A wheel gearmotor in a thrown robot is screwed down at its gearbox face only. Its free end needs steadying, or a landing will lever on those screws.

Requirements, measured from the motor's axis:

- The motor is a cylinder 32 mm across, lying level.
- Below it is a metal saddle 10 mm long along the axis and 50 mm wide. Its top is 0.5 mm under the axis.
- The saddle has two M3 threads, 21 mm to each side of the axis, for M3 × 12 cap screws from above.
- A landing near 120 g throws the motor upward with about 170 N at this point.
- Motor leads cross 22 mm above the axis and must not be touched.
- The motor must come out again for service.
- 600 are needed a year.

The part is a cap that closes the saddle over the motor. It is milled from 6061-T6 as one outline, 10 mm long like the saddle.

The arch is 3.5 mm thick and tops out at 19.5 mm, so the leads pass freely. Its two legs carry the 170 N on 2 × 35 mm², about 2.4 MPa; stiffness and a sound thread grip matter more than strength here.

The lugs start 0.5 mm above the axis. With the saddle's top 0.5 mm below it, a 1 mm gap stays open, so the screws press on the motor and not on the saddle. The lugs are 5.5 mm thick. Cap heads at 21 mm would touch the arch, so 6 mm spot faces are cut down into its flanks.

The part in CadQuery (millimetres):

```python
"""Motor clamp. The motor's axis is z and up is +y; the origin lies on the axis, halfway along the clamp."""

import cadquery as cq

M3_CLEAR = 3.4
MOTOR_D = 32
SADDLE_W = 10
SLIT = 1
CLAMP_Y = 21
CLAMP_WALL = 3.5
CLAMP_LUG = 5.5
CLAMP_L = 50

clamp = (
    cq.Workplane("XY")
    .circle(MOTOR_D / 2 + CLAMP_WALL)
    .extrude(SADDLE_W / 2, both=True)
    .union(cq.Workplane("XY").box(CLAMP_L, 2 * (SLIT / 2 + CLAMP_LUG), SADDLE_W))
    .cut(cq.Workplane("XY").circle(MOTOR_D / 2).extrude(SADDLE_W, both=True))
    .intersect(
        cq.Workplane("XY", origin=(0, SLIT / 2, 0))
        .box(CLAMP_L, MOTOR_D, SADDLE_W, centered=(True, False, True))
    )
)

clamp = (
    clamp.edges("|Z")
    .edges(cq.selectors.BoxSelector((-CLAMP_Y, CLAMP_LUG, -1), (CLAMP_Y, MOTOR_D, 1)))
    .fillet(2.6)
)

lugs = [(s * CLAMP_Y, 0) for s in (1, -1)]
clamp = (
    clamp.copyWorkplane(cq.Workplane("XZ", origin=(0, SLIT / 2 + CLAMP_LUG, 0)))
    .pushPoints(lugs)
    .circle(M3_CLEAR / 2)
    .cutBlind(CLAMP_LUG)
    .pushPoints(lugs)
    .circle(3)
    .cutBlind(-MOTOR_D)  # spot face
)

result = clamp
```
